A spring pushes our claw clipper open. This part keeps it shut until the thumb of the squeezing hand frees it. Origin on the clipper's pivot, x to the nose, y to the handle that carries the part, shear plane z = 0.

- It turns on a 2.5 mm pin at (-13.7, 9.6), in a slot from z = 0 to 2.7.
- The other arm's steel heel, 2.5 mm thick, has its face at (-7.35, 10.6) and pushes toward the pin with 48 N. A harder squeeze backs it off by 0.8 mm.
- Locked, the part may rest on the blade below the slot, whose edge runs from (-7, 14.3) to (18.8, 3.2).
- Unlocked, it meets the slot's back wall, 4.4 mm from the pin and at 81° to x. A notch there, of 1.35 mm radius, is 5.15 mm deep from the pin.
- The handle's front runs from (-13.2, 5.5) to (-6.3, 16).

A fall must not free it, and it must stay unlocked by itself. 200,000 a year.

Acetal slides well on steel and makes a good small spring, so lever and detent can be one moulding. It is 2.4 mm thick in the 2.7 mm slot, and its 2.7 mm eye turns freely on the pin.

The nose is an arc of 6.4 mm radius about the pin. The heel's push therefore points at the pin and can't turn the latch. The eye carries 48 / (2.5 x 1.8) = 11 MPa between its countersinks. Beside the nose, a lip of 6.85 mm radius hooks 0.45 mm under the heel against knocks; the 0.8 mm of extra squeeze frees it.

A 1 mm slit frees a finger 1 mm thick along the back. Its 0.7 mm pip clicks into the wall's notch and holds the latch unlocked. The thumb tab stands out in front of the handle and is 7.2 mm tall, three times the lever's thickness. It also rests on the blade's edge when locked. The mould parts at mid-thickness.

CAD program (CadQuery, mm):

```python
"""Latch. Drawn about its pin, in the middle of its thickness, with the lever along +x.

On the clipper it is turned from x toward y: by 45 degrees locked, by 81 unlocked.
"""

import cadquery as cq
from math import cos, radians, sin, sqrt

DRAFT = 1.5
EDGE_R = 0.6
LATCH_T = 2.4
HUB_R, HUB_ARC, NOSE_R, NOSE_ARC, LIP_R, LIP_ARC = 2.4, (90, 150), 6.4, (-44, 22), 6.85, (-58, 10)
TAB = [(8.8, 3.5, 0.8), (8.9, -3.4, 2), (9.6, -5.2, 0.8), (12.7, -2.2, 1.5), (11, 2.4, 2)]
TAB_RISE, NECK = 2.4, [(9.5, -4.2), (9.5, 2.2)]
SLIT, FINGER_T, FINGER_L = 1, 1, 6  # the detent: a spring finger along the lever's back
PIP_R, PIP_H = 1.3, 0.7  # its pip rides up the slot's wall and clicks into a notch
BACK = HUB_R + SLIT + FINGER_T
PIN_D = 2.5
EYE_D, EYE_LEAD = PIN_D + 0.2, 0.3  # the latch turns freely on it


def outline(corners):
    """A face through (x, y, radius) corners."""
    points = [c[:2] for c in corners]
    face = cq.Sketch().polygon(points + points[:1])
    for x, y, r in corners:
        face = face.vertices(cq.selectors.NearestToPointSelector((x, y, 0))).fillet(r).reset()
    return face


def arc(r, start, size):
    """Start, middle and end of an arc about the pin."""
    angles = [radians(start + size * t) for t in (0, 0.5, 1)]
    return [(r * cos(a), r * sin(a)) for a in angles]


tab, pip = outline(TAB), sqrt(PIP_H * (2 * PIP_R - PIP_H))
hub = arc(HUB_R, *HUB_ARC)
lip = arc(LIP_R, *LIP_ARC)
nose = arc(NOSE_R, *NOSE_ARC)

lever = (
    cq.Workplane("XY")
    .moveTo(*hub[0])
    .threePointArc(hub[1], hub[2])
    .lineTo(*lip[0])
    .threePointArc(lip[1], lip[2])
    .lineTo(*nose[0])
    .threePointArc(nose[1], nose[2])
    .lineTo(*NECK[0])
    .lineTo(*NECK[1])
    .lineTo(FINGER_L, BACK)
    .lineTo(pip, BACK)
    .threePointArc((0, BACK + PIP_H), (-pip, BACK))
    .lineTo(-pip, BACK - FINGER_T)
    .lineTo(FINGER_L - SLIT / 2, HUB_R + SLIT)
    .threePointArc((FINGER_L, HUB_R + SLIT / 2), (FINGER_L - SLIT / 2, HUB_R))
    .close()
    .extrude(LATCH_T / 2)
    .union(cq.Workplane("XY").placeSketch(tab).extrude(LATCH_T / 2))
    .faces(">Z")
    .workplane(origin=(0, 0, 0))
    .cskHole(EYE_D, EYE_D + 2 * EYE_LEAD, 90)
)

# thumb tab, drafted
thumb = (
    cq.Workplane("XY", origin=(0, 0, LATCH_T / 2))
    .placeSketch(tab)
    .extrude(TAB_RISE, taper=DRAFT)
    .faces(">Z")
    .edges()
    .fillet(EDGE_R)
)

result = lever.union(thumb).mirror("XY", union=True)
```
